This panel closes the recess in a robot's front and, unchanged, its rear. Two per robot make 600 a year.

Datum: the bulkhead's face, at the panel's middle; depth runs outward.
- Four M4 threads in the bulkhead at ±117 across and ±20 up.
- The robot's cover, bowed to about R600, has its inside at a depth of 62. Its window is 208 wide and reaches 26 above the middle. Below, it is open down to a bumper rail, whose top lies 19 below the middle and whose inside is at a depth of 64. No gap may show.
- At -81: a stop button for a 16 mm hole, with a head 30 across and 21 high; it needs 26 behind its seat, plus room for a cable. People hit it hard.
- At +81: a 22 mm fitting with a cap 34 across.
- In the middle, its face at 36.5: a camera or charging block, used over a width of 54. The camera needs 45 degrees of view sideways and 30 up and down.
- Charging current of 20 A nearby calls for flame class V-0.

Wells, a funnel and a bowed face in one piece, 600 times a year, justify a small mould. PC-ABS is tough enough for blows and comes in V-0.

The panel is 254 x 64, so it laps behind the window's edges and, by 13, behind the bumper rail. Its face follows the cover at R591.5, with 2.5 of wall. Two wells, 38 across, hold the fittings. Their floors lie at a depth of 43, which leaves 17 behind the stop button for its cable. The funnel opens from 68 x 26 at the camera to 102 x 40 at the face.

Four hollow posts reach back to the bulkhead, with the M4 heads sunk in them. Ribs along both long edges, up to 10 high, carry a blow on the button to these posts; at their roots, without the radii, they are 1.5 to 1.8 thick, less than the wall, against sink marks. Wells, posts and ribs widen outward by 0.7 degrees for release.

Under blows PC-ABS cracks from sharp corners, so the inner corners at the floors of wells and posts and at the roots of wells, funnel, posts and ribs are rounded to 0.5, a fifth of the wall. The ribs have round ends, so that the radius runs on round them. In the posts, a flat floor 7.5 across is left for the M4 heads, which are 7.

The part in build123d (millimetres):

```python
"""End panel."""

import math
from build123d import *

SHELL_HALF_L = 467
SHELL_BOW = 600
BUTTON_Y = 81
WELL_D = 38
WELL_X = 443
FUNNEL_MOUTH, FUNNEL_BACK, FUNNEL_X = (102, 40), (68, 26), 437
PANEL_W, PANEL_H, PANEL_WALL, PANEL_INSET, PANEL_DRAFT = 254, 64, 2.5, 8.5, 0.7  # behind the shell
PANEL_POSTS = (234, 40)
POST_WELL = 8.5
RIB_PITCH, RIB_L, RIB_T, RIB_H = 60, 248, 1.3, 10  # they carry a blow on the stop button to the posts
CORNER_R = 0.5  # PC-ABS cracks from sharp inner corners
STOP_HOLE, SOCKET_HOLE = 16.2, 22.3  # standard panel holes for 16 and 22 mm fittings
PLATE = 8
WEB_HALF_L = 392
CLEAR = {3: 3.4, 4: 4.5, 5: 5.5, 6: 6.6, 8: 9, 10: 11}
SIDES = (1, -1)  # both ways from the middle, across or up
BULKHEAD_OUT = WEB_HALF_L + PLATE
FITTING_DEPTH = FUNNEL_X - BULKHEAD_OUT - 0.5
PANEL_FRONT = SHELL_HALF_L - PANEL_INSET
TOP, BOTTOM = (Align.CENTER, Align.CENTER, Align.MAX), (Align.CENTER, Align.CENTER, Align.MIN)


def polar(radius, angle, centre=(0, 0)):
    return (centre[0] + radius * math.cos(math.radians(angle)), centre[1] + radius * math.sin(math.radians(angle)))


def grid(dx, dy, centre=(0, 0)):
    return [(centre[0] + i * dx / 2, centre[1] + j * dy / 2) for i in SIDES for j in SIDES]


def pair(pitch, x=0, y=0, turn=0):
    return [polar(end * pitch / 2, turn, (x, y)) for end in SIDES]


def bores(points, d, top, depth):
    with Locations(*[(x, y, top) for x, y in points]):
        Cylinder(d / 2, depth, align=TOP, mode=Mode.SUBTRACT)


def panel_bow(inset=0):
    """The cylinder on which the end panel's face lies; z points outward from the bulkhead, y up."""
    bow = SHELL_BOW - PANEL_INSET
    with BuildPart() as body:
        with Locations(Location((0, 0, PANEL_FRONT - BULKHEAD_OUT - bow), (90, 0, 0))):
            Cylinder(bow - inset, 2 * PANEL_H)
    return body.part


def panel_hollows(wall=0):
    """The camera's funnel, two wells and four posts: their insides or, with a wall, their outsides."""
    front, back, floor = (x - BULKHEAD_OUT for x in (PANEL_FRONT, FUNNEL_X, WELL_X))
    lean = math.tan(math.radians(PANEL_DRAFT))
    with BuildPart() as hollows:
        for z, (width, height) in ((back, FUNNEL_BACK), (front, FUNNEL_MOUTH)):
            with BuildSketch(Plane.XY.offset(z)):
                RectangleRounded(width + 2 * wall, height + 2 * wall, 3 + wall)
        loft()
        for points, d, z in ((pair(2 * BUTTON_Y), WELL_D, floor), (grid(*PANEL_POSTS), POST_WELL, PANEL_WALL)):
            depth = front - z + wall
            with Locations([(x, y, z - wall) for x, y in points]):
                Cone(d / 2 + wall, d / 2 + wall + depth * lean, depth, align=BOTTOM)
    return hollows.part


PANEL_HOLES = [(grid(*PANEL_POSTS), CLEAR[4], PANEL_WALL), ([(-BUTTON_Y, 0)], STOP_HOLE, WELL_X - BULKHEAD_OUT), ([(BUTTON_Y, 0)], SOCKET_HOLE, WELL_X - BULKHEAD_OUT)]

with BuildPart() as panel:
    Box(PANEL_W, PANEL_H, PANEL_FRONT - BULKHEAD_OUT + 1, align=BOTTOM)
    add(panel_bow(PANEL_WALL), mode=Mode.SUBTRACT)
    with BuildPart():  # ribs along both edges
        depth = PANEL_FRONT - FUNNEL_X
        for centre in pair(RIB_PITCH, turn=90):
            for z, grow in ((0, 0), (depth, 2 * depth * math.tan(math.radians(PANEL_DRAFT)))):
                with BuildSketch(Plane.XY.offset(FITTING_DEPTH + z)), Locations(centre):
                    SlotOverall(RIB_L + grow, RIB_T + grow)  # the root's radius runs round the ends
            loft()
        add(panel_bow(PANEL_WALL + RIB_H), mode=Mode.SUBTRACT)
    add(panel_hollows(PANEL_WALL))
    add(panel_bow(), mode=Mode.INTERSECT)
    add(panel_hollows(), mode=Mode.SUBTRACT)
    for points, d, top in PANEL_HOLES:
        bores(points, d, top, PANEL_WALL)
    back = max(panel.faces(), key=lambda f: len(f.inner_wires()))  # wells, funnel, posts and ribs all stand on the wall's back
    roots = [e for w in back.inner_wires() for e in w.edges()]
    floors = panel.edges().filter_by(GeomType.CIRCLE).filter_by(lambda e: min(abs(2 * e.radius - d) for d in (WELL_D, POST_WELL)) < 0.01)
    fillet([*roots, *floors], CORNER_R)

result = panel.part
```
